This insulating body holds three screw clamps at 14.5 mm pitch in a 600 V cable terminal, 45 mm wide at most, V-0 and finger-safe; 100,000 a year. In mm back from the front and up from the underside, which a cover shuts, each pole has a 9 mm screw head (3 to 6.5 back, 7 up) turned by a 6.5 mm blade; a steel frame 12.4 wide with 2.8 corner radii, 2.25 to 11.75 up, sliding 7.6 forward from 31.5 back, with a 4.7 wide tail to 36 back and 12.55 up; and an 8.4 x 2 copper strip, front 19.5 back, top 13.2 up, whose 6.2 wide neck, 34.5 to 36.5 back, needs cover to 6.5 below. Cables 10.2 thick, 7.8 bare, enter from above 25.6 back; a screw forced open pushes the frame rearward with 2 kN.

Nearly everything here runs vertically, so I mould the body in V-0 glass-filled PA6 and draw it along the cable. One slide forms the front and the screw wells. Pockets 13 mm wide guide the frames and leave 1.5 mm walls within 45 mm.

Each well narrows to 6.8 mm: the blade passes and the 9 mm head stays in. Ribs cradle the head. The pocket's rear corners have a 3 mm radius to seat the frame's folds, and the end walls are 2.8 mm thick for its thrust. At 2 kN I expect them to be near their strength, so this needs a test.

Behind each pocket a hood houses the tail and covers the neck. Crush ribs in the hood and in the roof seat flatten by 0.05 mm each and hold the copper firm from front to back. A 10.3 mm collar bore funnels to an 8.5 mm throat, which passes the bare core and stops thick insulation. A 0.3 mm rebate at each pocket's mouth takes flash from welding the cover.

The model, in build123d:

```python
"""Housing."""

from build123d import *

PITCH = 14.5
POLES = (-PITCH, 0, PITCH)
DRAFT = 0.5
FIT = 0.15  # round a conductor in its seats
PLAY = 0.2  # round a cage, a screw head or a neck
CRUSH_R, CRUSH = 0.4, 0.05  # half-round ribs that grip a conductor, and how far it flattens each
SCREW_L = 13
HEAD_D = 9
HEAD_H = 3.5
HEAD_Y = 3
COPPER = 2
FORK_W = 8.4
NECK_W = 6.2
PAD_W = FORK_W
PAD_Y = HEAD_Y + HEAD_H + SCREW_L
PAD_BACK = PAD_Y + COPPER
OPENING = 8.2
STEEL = 1.8
FOLD_R = 1
CAGE_Y = PAD_BACK + OPENING  # when open
WIDTH, HEIGHT, CORNER_R, EDGE_R = 45, 14, 0.7, 0.4
PANEL_H, PANEL_BEVEL, PANEL_R, BORDER = 0.3, 0.2, 2.7, 0.55  # the raised panel on the front
WALL, END_WALL, ROOF, HOOD_ROOF = 1.5, 2.8, 2, 1  # the end walls bear the screw's thrust at the open stop
RIM_D, RIM_H, RIM_R, WELL_D, LIP_D = 8.8, 1.5, 0.3, 7.2, 6.8
COLLAR_D, COLLAR_H = 12, 5
COLLAR_BORE, THROAT_D = 10.3, 8.5  # for rigid or flexible 25 mm2 cable to IEC 60228, and its gauge B8
SEAT_DEPTH, SEAT_MOUTH, CHAMFER = 1.2, 5, 0.4  # for the pad's end
SEAT_RIB_PITCH, HOOD_RIB_PITCH = 6.6, 3
RIB, CRADLE_Y, FLUTE_W, POCKET_R, ROOT_R = 1.2, 5.5, 2.6, 1, 0.5
AXIS = HEIGHT / 2
CEILING, CHANNEL_TOP = HEIGHT - ROOF, HEIGHT - HOOD_ROOF
CABLE_Y = PAD_BACK + OPENING / 2
POCKET_W, POCKET_BACK = PITCH - WALL, CAGE_Y + STEEL + PLAY
DEPTH = POCKET_BACK + END_WALL
FORK_BACK = DEPTH + COPPER
SKIRT_H = 6.5
TONGUES_W = 38.2
SKIRT_Y = 15
BASE_WALL = 1.25
PLUG_H = 2
LEAD_IN = 0.1
TRAP = 0.3
BARRIER_W, BARRIER_H, BARRIER_BACK = WALL - 2 * TRAP, 1.4, DEPTH + BASE_WALL  # the partitions run on into grooves in the cover
HOOD_W, HOOD_BACK, NOTCH_W = TONGUES_W - 2 * PITCH, FORK_BACK + FIT + BASE_WALL, NECK_W + 2 * PLAY
CUP_FRONT = SKIRT_Y + BASE_WALL
POLE_PLACES = [(x, 0) for x in POLES]
GAP_PLACES = [(-PITCH / 2, 0), (PITCH / 2, 0)]


def band(width, y0, y1, radius=0, mode=Mode.ADD):
    """In the open sketch: a rectangle from y0 to y1 about each present place."""
    with Locations((0, (y0 + y1) / 2)):
        if radius:
            RectangleRounded(width, y1 - y0, radius, mode=mode)
        else:
            Rectangle(width, y1 - y0, mode=mode)


def drafted(sketch, amount, angle=DRAFT, mode=Mode.ADD):
    """In the open part: extrudes the sketch, with its sides leaning in by angle."""
    plane = Plane(sketch.sketch.faces()[0])
    for prism in extrude(amount=amount, mode=Mode.PRIVATE).solids():
        sides = prism.faces().sort_by(Axis(plane.origin, plane.z_dir))[1:-1]
        add(prism.draft(sides, plane, angle if amount > 0 else -angle), mode=mode)


def pockets(over):
    """The three pockets' outlines, grown by over; their rear corners cradle the open cages."""
    with BuildSketch(mode=Mode.PRIVATE) as plan:
        with Locations(*POLE_PLACES):
            band(POCKET_W + 2 * over, END_WALL - over, POCKET_BACK + over)
        fillet(plan.vertices().group_by(Axis.Y)[0], POCKET_R + over)
        fillet(plan.vertices().group_by(Axis.Y)[-1], FOLD_R + STEEL + PLAY + over)
    return plan.sketch


with BuildPart() as housing:
    with BuildSketch():
        band(WIDTH, PANEL_H, DEPTH)
    extrude(amount=HEIGHT, taper=DRAFT)
    fillet(housing.edges().filter_by(Axis.Y), CORNER_R)
    fillet(housing.faces().sort_by(Axis.Y)[0].edges(), EDGE_R)
    with BuildSketch(Plane.XZ) as panel:
        band(WIDTH - 2 * BORDER, BORDER, HEIGHT - BORDER)
        fillet(panel.vertices().group_by(Axis.Y)[-1], CORNER_R)
        fillet(panel.vertices().group_by(Axis.Y)[0], PANEL_R)
    extrude(amount=-END_WALL)
    chamfer(housing.faces().sort_by(Axis.Y)[0].edges(), PANEL_BEVEL)

    # A pocket for each pole guides its cage; the rebate at its mouth takes the weld's flash
    extrude(pockets(0), CEILING, taper=DRAFT, mode=Mode.SUBTRACT)
    fillet(housing.edges().filter_by_position(Axis.Z, CEILING - FIT, CEILING + FIT), ROOT_R)
    extrude(pockets(TRAP), TRAP, mode=Mode.SUBTRACT)

    # Barriers under the partitions run out under a ledge on the back; a flute above it evens the wall
    with BuildSketch(Plane.XY.offset(BASE_WALL)) as flutes, Locations(*GAP_PLACES):
        band(FLUTE_W, DEPTH - FLUTE_W / 2, HOOD_BACK, POCKET_R)
    drafted(flutes, HEIGHT, -DRAFT, Mode.SUBTRACT)
    with BuildSketch(), Locations(*GAP_PLACES):
        band(PITCH - NOTCH_W, DEPTH - RIB, BARRIER_BACK)
    extrude(amount=BASE_WALL)
    with BuildSketch(), Locations(*GAP_PLACES):
        band(BARRIER_W, CUP_FRONT + PLAY, BARRIER_BACK)
    extrude(amount=-BARRIER_H)

    # A hood behind each pocket holds the cage's tail, and covers the conductor's neck down to SKIRT_H below the underside
    for front, height in ((DEPTH - RIB, HEIGHT), (DEPTH + LEAD_IN, -SKIRT_H)):
        with BuildSketch() as hoods, Locations(*POLE_PLACES):
            band(HOOD_W, front, HOOD_BACK, EDGE_R)
        drafted(hoods, height)
    with BuildSketch(Plane.XY.offset(-SKIRT_H)) as channels, Locations(*POLE_PLACES):
        band(NOTCH_W, CABLE_Y, FORK_BACK + FIT)
    drafted(channels, SKIRT_H + CHANNEL_TOP, mode=Mode.SUBTRACT)

    # Two crush ribs in each hood press the neck forward on the cover's back, which puts the three necks in one plane
    with BuildSketch(Plane.XY.offset(CHANNEL_TOP)), Locations(*POLE_PLACES):
        with Locations((0, FORK_BACK + CRUSH_R - CRUSH)), GridLocations(HOOD_RIB_PITCH, 0, 2, 1):
            Circle(CRUSH_R)
    extrude(amount=-CHANNEL_TOP - SKIRT_H)

    # A cradle of three ribs round the screw's head
    with BuildSketch(Plane.XY.offset(CEILING)) as ribs, Locations(*POLE_PLACES):
        band(POCKET_W + WALL / 2, CRADLE_Y - RIB / 2, CRADLE_Y + RIB / 2)
        band(HEAD_D + 2 * PLAY, 0, DEPTH, mode=Mode.SUBTRACT)
    drafted(ribs, PLUG_H + PLAY - CEILING)
    with BuildSketch(Plane.XY.offset(CEILING)), Locations(*POLE_PLACES):
        band(RIB, END_WALL, CRADLE_Y + RIB / 2)
    extrude(amount=AXIS + HEAD_D / 2 + PLAY - CEILING)

    # Seats for the pads' ends, each with four crush ribs and a chamfered mouth
    seats = [(x, PAD_Y + COPPER / 2) for x in POLES]
    with BuildSketch(Plane.XY.offset(CEILING)), Locations(*seats):
        Rectangle(PAD_W + 2 * FIT, COPPER + 2 * FIT)
        band(SEAT_MOUTH, 0, THROAT_D / 2)
        with GridLocations(SEAT_RIB_PITCH, COPPER + 2 * (CRUSH_R - CRUSH), 2, 2):
            Circle(CRUSH_R, mode=Mode.SUBTRACT)
    extrude(amount=SEAT_DEPTH, mode=Mode.SUBTRACT)
    with BuildSketch(Plane.XY.offset(CEILING)), Locations(*seats):
        Rectangle(PAD_W + 2 * CHAMFER, COPPER + 2 * CHAMFER)
    extrude(amount=CHAMFER + 2 * CRUSH, taper=45, mode=Mode.SUBTRACT)

    # Cable collars; the funnel in each stops the insulation of a thick cable
    entries = [(x, CABLE_Y) for x in POLES]
    with BuildSketch(Plane.XY.offset(HEIGHT)) as collars, Locations(*entries):
        Circle(COLLAR_D / 2)
    drafted(collars, COLLAR_H)
    funnel_h = (COLLAR_BORE - THROAT_D) / 2
    with BuildSketch(Plane.XY.offset(HEIGHT + funnel_h)) as bores, Locations(*entries):
        Circle(COLLAR_BORE / 2)
    drafted(bores, COLLAR_H, -DRAFT, Mode.SUBTRACT)
    with Locations(*[(x, y, HEIGHT + funnel_h) for x, y in entries]):
        CounterSinkHole(THROAT_D / 2, COLLAR_BORE / 2, funnel_h + ROOF, 90)
    fillet(housing.edges().group_by(Axis.Z)[-1], RIM_R)

    # Screw wells: each narrows to a lip that keeps the head captive
    wells = [(x, AXIS) for x in POLES]
    with BuildSketch(Plane.XZ) as rims, Locations(*wells):
        Circle(RIM_D / 2)
    drafted(rims, RIM_H)
    with Locations(Plane.XZ.offset(RIM_H)), Locations(*wells):
        Cone(LIP_D / 2, WELL_D / 2, RIM_H + END_WALL + PLAY, align=(Align.CENTER, Align.CENTER, Align.MAX), mode=Mode.SUBTRACT)
    fillet(housing.edges().group_by(Axis.Y)[0], RIM_R)

result = housing.part
```
